A camera that reads floor codes sits under a robot's sloping steel cover, in an opening that leaves it exposed from above. It needs protection from falling objects and dust.

Datum: lower edge of the opening, on the cover's outer face and centre line; x aft, z up, in mm.
- Cover: 1.5 sheet steel, rising aft at 33 degrees, painted after assembly.
- Opening: 62 along the slope, 64 wide.
- Camera: 40 wide, its top front edge at x = 8, z = 5. It stays in place when the cover is lifted off.
- Two slots in the cover, 100 to 110 from the centre line on each side, must stay open.
- The lift carriage comes down 71 ahead of the datum, and the fork passes 85 above it.
- A dropped part or a leaning hand, about 100 N.
- 200 a year.

The hood should come away with the cover and leave the camera alone, so it becomes part of the cover: a small sheet box, welded over the opening.

DC01 at 1.5 mm matches the cover, so both weld and paint alike. One laser-cut blank is bent down at the front and at both sides. Its top is level and runs aft until it meets the slope, so the rising cover closes the back without a fourth wall.

The hood is 136 mm wide, which leaves 36 mm of cover beside the opening for the weld and stays 32 mm clear of the slots. Its front stands about 7 mm ahead of the opening and is 43 mm high. That puts the roof some 33 mm over the camera, so a dented roof does not touch it, and still 45 mm under the fork. The side walls are cut to the cover's 33 degrees and run 40 mm aft. Behind them a wedge up to 14 mm high stays open on each side, so the hood stops falling dust but does not seal.

The model, in build123d:

```python
"""Camera hood, drawn in the robot's frame: the brief's datum lies at x = -53.4, y = 0, z = 143.2."""

from functools import cache
from math import acos, hypot, tan
from build123d import *

RIGHT = (0, 1, 0)
AFT = (1, 0, 0)
CUT = Mode.SUBTRACT


def side_plane(y):
    """A plane across y on which a sketch reads (x, z)."""
    return Plane.XZ.offset(-y)


def outline(points, plane=Plane.XY, inset=0):
    """A polygon on a plane, drawn in by inset; a corner (u, v, r) is rounded."""
    turn = 1 if sum(a[0] * b[1] - a[1] * b[0] for a, b in zip(points, [*points[1:], points[0]])) > 0 else -1
    points = list(points)[::turn]
    corners = []
    for a, b, c in zip([points[-1], *points], points, [*points[1:], points[0]]):
        u, v = (Vector(b[:2]) - Vector(a[:2])).normalized(), (Vector(c[:2]) - Vector(b[:2])).normalized()
        at = Vector(b[:2]) + Vector(-u.Y - v.Y, u.X + v.X) * (inset / (1 + u.dot(v)))
        r = b[2] - inset * (1 if u.cross(v).Z > 0 else -1) if len(b) > 2 else 0
        back = r * tan(acos(u.dot(v)) / 2)
        corners.append((at - u * back, at + (v - u).normalized() * (hypot(r, back) - r), at + v * back) if r > 0 else (at, None, at))
    edges = []
    for (start, middle, end), after in zip(corners, [*corners[1:], corners[0]]):
        edges += [Edge.make_three_point_arc(start, middle, end)] if middle is not None else []
        edges += [Edge.make_line(end, after[0])] if (after[0] - end).length > 1e-6 else []
    return plane * Face(Wire(edges))


def folded(points, t, plane, r=None):
    """The section of a bent sheet: points run along one face, the metal lies to their left, r is the inside radius."""
    r, near, far = r or t, [], []
    ways = [(Vector(b) - Vector(a)).normalized() for a, b in zip(points, points[1:])]
    for p, u, v in zip(points, [ways[0], *ways], [*ways, ways[-1]]):
        turn = u.cross(v).Z
        q = Vector(p) + Vector(-u.Y - v.Y, u.X + v.X) * (t / (1 + u.dot(v)))
        near.append((*p, r + t * (turn > 0)) if abs(turn) > 1e-9 else p)
        far.append((q.X, q.Y, r + t * (turn < 0)) if abs(turn) > 1e-9 else (q.X, q.Y))
    return outline(near + far[::-1], plane)


def across(x):
    """A plane across x on which a sketch reads (y, z)."""
    return Plane.YZ.offset(x)


def slab(face, way, thickness, mode=Mode.ADD):
    extrude(face, thickness, dir=way, mode=mode)


SKIN = 1.5
BELLY = 30
BASE_T = 10
FLOOR = BELLY + BASE_T  # top of the base plate
TOP_Z = 440
COVER = [(-150, FLOOR + 5), (-112, FLOOR + 5), (-108, 106), (77, 226), (124, TOP_Z - SKIN), (440, TOP_Z - SKIN)]  # (x, z) of its underside
HOOD_X, HOOD_HALF, HOOD_Z = -60, 68, 181


def slope(a, b):
    """The plane of a cover's underside from a to b: x runs up the slope, z points outward."""
    way = Vector(b[0] - a[0], 0, b[1] - a[1]).normalized()
    return Plane(origin=(a[0], 0, a[1]), x_dir=way, z_dir=(-way.Z, 0, way.X))


@cache
def make_camera_hood():
    ramp = slope(*COVER[2:4]).offset(SKIN)
    with BuildPart() as hood:
        slab(folded([(-HOOD_HALF + SKIN, 100), (-HOOD_HALF + SKIN, HOOD_Z), (HOOD_HALF - SKIN, HOOD_Z), (HOOD_HALF - SKIN, 100)], SKIN, across(HOOD_X + 3.5)), AFT, 40)
        slab(outline([(HOOD_X - 5, 90), (HOOD_X + 80, 90), *[tuple(ramp.from_local_coords((s, 0, 0)))[::2] for s in (140, 45)]], side_plane(-HOOD_HALF)), RIGHT, 2 * HOOD_HALF, CUT)
        foot = ramp.origin.Z + (HOOD_X + SKIN - ramp.origin.X) * ramp.x_dir.Z / ramp.x_dir.X
        slab(folded([(HOOD_X + SKIN, foot), (HOOD_X + SKIN, HOOD_Z), (HOOD_X + 64.5, HOOD_Z)], SKIN, side_plane(3.5 - HOOD_HALF)), RIGHT, 2 * HOOD_HALF - 7)
    return hood.part


result = make_camera_hood()
```
